The battery hatch of a small drone is a 1 mm plastic shell that cannot hold its own shape at the ends. Design the piece that stiffens its rear end and holds it shut.

Measured in mm: x forward, y left from the centreline, z up from the chord plane.

- The hatch starts at x −9.6, and its lower edge is at z 32.4.
- Its outside at x −42 and 60: half width 47 and 49, top 62 and 63, superellipse exponent 5, widest at z 14, leaning in 1.5°.
- The piece is bonded inside the hatch and stands on a frame whose top is at z 32.
- In that frame two magnets, 6 across and 3 high, lie flush at x 2, y ±41.5. Matching magnets go in this piece.
- The battery's catch begins at x 3, within 12 of the centreline.
- Air lifts this end with about 2 N.
- Yearly need: 300.

A hoop that follows the shell from side to side is the direct answer. I make it 8 mm long and 6 mm deep, set 0.15 mm under the hatch for the glue. It ends at x −1.6, well clear of the catch.

The magnets sit further forward than the hoop. On each side a 6 mm high foot therefore runs from the hoop to a 9 mm boss round the magnet. The pockets are 6.1 mm across and 3 mm deep, so each magnet lies flush and meets its partner face to face.

The feet end at z 32, which is 0.4 mm below the hatch's edge. The bow takes the contact with the frame and the thin shell takes none.

Sintered PA12 gives the curved outside and the blind pockets in one piece, without a tool.

The part in CadQuery (millimetres):

```python
"""Rear hatch bow."""

import math
import cadquery as cq

SHELL = 1.0
BOND = 0.15
FIT = 0.1  # glue line round a bought part
SEAM_Z = 14
FUSELAGE = [(x, -half, half, low, high, full, SEAM_Z) for x, half, low, high, full in [
    (-243, 17, 5, 32, 3), (-218, 25, -1, 40, 3.5), (-170, 34, -18, 48, 4), (-120, 41, -34, 56, 4.5), (-42, 47, -41, 62, 5), (60, 49, -42, 63, 5), (160, 48, -41, 60, 5), (208, 46, -38, 54, 4.5)]]
RING_WIDTH = 6
RING_DEPTH = 5
HATCH_X, HATCH_Z, HATCH_GAP = (-10, 170), 32, 0.4
RAIL_Y = 41
MAGNETS, MAGNET_D, MAGNET_H = [(x, y) for x in (2, 156) for y in (-41.5, 41.5)], 6, 3


def block(x, y, z):
    """A box between three pairs of limits."""
    (x0, x1), (y0, y1), (z0, z1) = sorted(x), sorted(y), sorted(z)
    return cq.Workplane("XY", origin=(x0, y0, z0)).box(x1 - x0, y1 - y0, z1 - z0, centered=False)


def posts(points, d, z0, z1):
    """A cylinder along z at each point, between two limits."""
    return cq.Workplane("XY", origin=(0, 0, z0)).pushPoints(points).circle(d / 2).extrude(z1 - z0)


def section(x, y0, y1, z0, z1, n, mid, slope):
    """The outline across X at x: y0 to y1 wide at height mid, z0 to z1 high. n: 2 an ellipse, 3 full, 6 nearly square. Both halves lean in from mid by slope, the draft."""
    y, half, edges = (y0 + y1) / 2, (y1 - y0) / 2, []
    for high in (z1 - mid, z0 - mid):
        lean = min(slope * abs(high), 0.6 * half)
        turns = [k * math.pi / 400 for k in range(401)]
        rise = [abs(math.sin(t)) ** (2 / n) if 0 < k < 400 else 0 for k, t in enumerate(turns)]
        fine = [cq.Vector(x, y + (half - lean * r) * math.copysign(abs(math.cos(t)) ** (2 / n), math.cos(t)), mid + high * r) for t, r in zip(turns, rise)]
        run = [0]
        for a, b in zip(fine, fine[1:]):
            run.append(run[-1] + (b - a).Length)
        points, i = [fine[0]], 0
        for k in range(1, 12):
            s = run[-1] * k / 12
            while run[i + 1] <= s:
                i += 1
            points.append(fine[i] + (fine[i + 1] - fine[i]) * ((s - run[i]) / (run[i + 1] - run[i])))
        points.append(fine[-1])
        ways = [cq.Vector(0, -lean, way * high).normalized() * (run[-1] / 12) for way in (1, -1)]
        edges.append(cq.Edge.makeSpline(points, tangents=ways, parameters=list(range(13)), scale=False))
    return cq.Wire.assembleEdges(edges)


def rounded(s, depth):
    """Rows that close the end s over depth: flat, with an edge of that radius."""
    x, y0, y1, z0, z1, n, mid = s
    out = []
    for f in (0.12, 0.2, 0.3, 0.4, 0.5, 0.6, 0.7, 0.8, 0.87, 0.93, 0.97, 0.99, 1):
        edge = depth * (1 - f)
        out.append((x + depth * (1 - math.sqrt(1 - f * f)), y0 + edge, y1 - edge, z0 + edge, z1 - edge, n, mid))
    return out


def even(rows):
    """Rows at even steps, on curves that pass through the given ones and never overshoot them: a loft through uneven sections bulges."""
    steps = [math.hypot(b[0] - a[0], max(abs(v - u) for u, v in zip(a[1:5], b[1:5]))) for a, b in zip(rows, rows[1:])]
    rates = [[(v - u) / h for u, v in zip(a, b)] for a, b, h in zip(rows, rows[1:], steps)]
    slopes = [rates[0], *([2 * p * q / (p + q) if p * q > 0 else 0 for p, q in zip(a, b)] for a, b in zip(rates, rates[1:])), rates[-1]]
    out, count = [], min(max(round(sum(steps) / 15), 20), 40)
    for i in range(count):
        s, k = i * sum(steps) / (count - 1), 0
        while k < len(steps) - 1 and s > steps[k]:
            s, k = s - steps[k], k + 1
        t, h = s / steps[k], steps[k]
        out.append([(1 + 2 * t) * (1 - t) ** 2 * a + t * (1 - t) ** 2 * h * p + t * t * (3 - 2 * t) * b + t * t * (t - 1) * h * q for a, b, p, q in zip(rows[k], rows[k + 1], slopes[k], slopes[k + 1])])
    return out


def laid(rows, wall, start, past):
    slope = lambda k, i: (rows[min(k + 1, len(rows) - 1)][i] - rows[max(k - 1, 0)][i]) / (rows[min(k + 1, len(rows) - 1)][0] - rows[max(k - 1, 0)][0])
    rows = [(r[0], *(r[i] + wall * math.hypot(1, slope(k, i)) * (1 if i % 2 else -1) for i in range(1, 5)), *r[5:]) for k, r in enumerate(rows)]
    first, last = rows[0], rows[-1]
    first = (first[0] + (wall if start else -past), *first[1:])
    last = (last[0] + past, *last[1:])
    return even([*(rounded(first, max(start - wall, 1)) if start else [first]), *rows[1:-1], last])


def body(rows, wall, start=None, past=1.0, draft=1.5):
    """The smooth room inside a wall, along X through rows (x, y0, y1, z0, z1, n, mid).
    start: the edge radius of a flat end that closes the first x; None cuts it square and leaves it open. The room runs past an open end."""
    rows = laid(rows, wall, start, past)
    near = [(rows[max(k - 1, 0)], rows[min(k + 1, len(rows) - 1)]) for k in range(len(rows))]
    steep = [min(math.hypot(1, max(abs(b[1] - a[1]), abs(b[2] - a[2])) / (b[0] - a[0])), 4) for a, b in near]
    return cq.Solid.makeLoft([section(*r, math.tan(math.radians(draft)) * s) for r, s in zip(rows, steep)])


def fuselage_body(inset):
    return cq.Workplane(obj=body(FUSELAGE, inset, start=7 if inset < 3 else None))


ROOM = SHELL + BOND

magnets = MAGNETS[:2]
start = HATCH_X[0] + HATCH_GAP

# a hoop that follows the shell
bow = block((start, start + RING_WIDTH + 2), (-60, 60), (HATCH_Z, 70)).cut(fuselage_body(ROOM + RING_DEPTH + 1))
for side in (-1, 1):
    bow = bow.union(block((start, magnets[0][0]), (side * (RAIL_Y + 1), side * 60), (HATCH_Z, HATCH_Z + 6)))
bow = bow.union(posts(magnets, MAGNET_D + 3, HATCH_Z, HATCH_Z + MAGNET_H + 2))
bow = bow.intersect(fuselage_body(ROOM), clean=True)
bow = bow.cut(posts(magnets, MAGNET_D + FIT, HATCH_Z, HATCH_Z + MAGNET_H))

result = bow
```
